- The last gear of a small drive and the shaft end that carries a 65 mm wheel.
- Datum: shaft axis; z = 0 at the middle of the gearbox, positive toward the wheel.
- Driver: nylon, 12 teeth, module 0.5, 20°, shifted +0.3 module, on an axis 12 mm away, z 5.0 to 7.9. Ratio 3 to 1.
- A loose gear on the same axis ends at z 5.2 and needs 0.2 mm.
- Case wall: z 8.0 to 9.4, with a 7.0 mm hole; 0.2 mm of play is wanted inside it.
- Wheel socket: for a shaft 5.4 mm across and 3.7 mm over flats, ending at z 18.5. The wheel stops at z 9.9.
- A plain 2 mm steel pin, 30 mm long and centred on z = 0, joins this part to the shaft's other end.
- Wheel load: 4.2 N at z 28. Torque: 0.12 N m at most. Fitting push: about 50 N.
- 10,000 a year.

The gear and its wheel shaft are one acetal moulding, so the 0.12 N m goes from teeth to flats without a joint. The gear has 36 teeth, shifted in by 0.3 module to suit its driver. The tooth force is 0.12 / 0.009 = 13 N on a 2.2 mm face, about 40 MPa at the root. That will do for a stall, not for steady running.

A 9 mm collar ends at z 7.8 and gives the 0.2 mm of play. The 6.8 mm journal runs on to z 9.9, where it stops the wheel hub.

The wheel's load bends the shaft most where the flats begin: 4.2 N x 18 mm = 76 N mm. On about 10 mm³ of plastic that is 8 MPa, and the steel pin inside shares it.

The pin's bore is 1.94 mm and blind at z 15. The pin bottoms there, which sets the end play and takes the 50 N push when a wheel is fitted.

The part in CadQuery (millimetres):

```python
"""Output gear."""

import math
import cadquery as cq

LEAD_IN = 0.3
CASE_HALF = 9.4
CASE_FLOOR = 1.4
CASE_ROOM = CASE_HALF - CASE_FLOOR
SHAFT_D, SHAFT_FLATS, SHAFT_END = 5.4, 3.7, 18.5  # TT wheel shaft
JOURNAL_D, JOURNAL_END, COLLAR_D = 6.8, 9.9, 9
OUTPUT_PIN = 30
PRESS_BORE = 1.94
MODULE, PRESSURE_ANGLE, TOOTH_THINNING, SHIFT = 0.5, 20, 0.05, 0.3
LARGE_TEETH = 36
END_PLAY = 0.4  # in all, half at each end: of the shaft in the case, and of the loose gear on the shaft
COLLAR_END = CASE_ROOM - END_PLAY / 2
SECOND_PINION = (-2, 5.2)
OUTPUT_WHEEL = (SECOND_PINION[1] + END_PLAY / 2, 7.6)


def polar(radius, degrees):
    return radius * math.cos(math.radians(degrees)), radius * math.sin(math.radians(degrees))


def shaft_section(z):
    """The TT wheel shaft: round with two flats."""
    r, y = SHAFT_D / 2, SHAFT_FLATS / 2
    x = math.sqrt(r**2 - y**2)
    return (
        cq.Workplane("XY", origin=(0, 0, z))
        .moveTo(-x, -y)
        .lineTo(x, -y)
        .threePointArc((r, 0), (x, y))
        .lineTo(-x, y)
        .threePointArc((-r, 0), (-x, -y))
        .close()
    )


def spur(teeth, z, shift=0, half_step=False):
    """An involute outline at height z, with a tooth on +x, or a gap if half_step."""
    angle = math.radians(PRESSURE_ANGLE)
    pitch_r = MODULE * teeth / 2
    base_r, tip_r, root_r = pitch_r * math.cos(angle), pitch_r + MODULE * (1 + shift), pitch_r - MODULE * (1.25 - shift)
    thickness = MODULE * (math.pi / 2 + 2 * shift * math.tan(angle)) - TOOTH_THINNING

    def involute(a):
        return math.tan(a) - a

    def half(r):
        return math.degrees(thickness / 2 / pitch_r + involute(angle) - involute(math.acos(min(base_r / r, 1))))

    def at(r, k, side):
        return polar(r, (k + half_step / 2) * 360 / teeth + side * half(r))

    middle_r = (2 * base_r + tip_r) / 3
    outline = cq.Workplane("XY", origin=(0, 0, z)).moveTo(*at(root_r, 0, -1))
    for k in range(teeth):
        if k:
            outline = outline.lineTo(*at(root_r, k, -1))
        outline = (
            outline.lineTo(*at(base_r, k, -1))
            .threePointArc(at(middle_r, k, -1), at(tip_r, k, -1))
            .lineTo(*at(tip_r, k, 1))
            .threePointArc(at(middle_r, k, 1), at(base_r, k, 1))
            .lineTo(*at(root_r, k, 1))
        )
    return outline.close()


face, collar_from = OUTPUT_WHEEL
wheel = spur(LARGE_TEETH, face, shift=-SHIFT, half_step=True).extrude(collar_from - face)

# Collar, journal and flatted end
collar = cq.Workplane("XY", origin=(0, 0, collar_from)).circle(COLLAR_D / 2).extrude(COLLAR_END - collar_from)
journal = (
    cq.Workplane("XY", origin=(0, 0, COLLAR_END))
    .circle(JOURNAL_D / 2)
    .extrude(JOURNAL_END - COLLAR_END)
    .faces(">Z")
    .chamfer(LEAD_IN)
)
shaft = shaft_section(JOURNAL_END).extrude(SHAFT_END - JOURNAL_END - 0.5)
shaft_tip = shaft_section(SHAFT_END - 0.5).extrude(0.5, taper=30)

# The pin bottoms in the bore: that sets the end play, and takes the push of fitting the wheel.
bore = (
    cq.Workplane("XZ")
    .polyline([
        (0, face),
        (PRESS_BORE / 2 + LEAD_IN, face),
        (PRESS_BORE / 2, face + LEAD_IN),
        (PRESS_BORE / 2, OUTPUT_PIN / 2),
        (0, OUTPUT_PIN / 2),
    ])
    .close()
    .revolve(360, (0, 0), (0, 1))
)

result = wheel.union(collar).union(journal).union(shaft).union(shaft_tip).cut(bore)
```
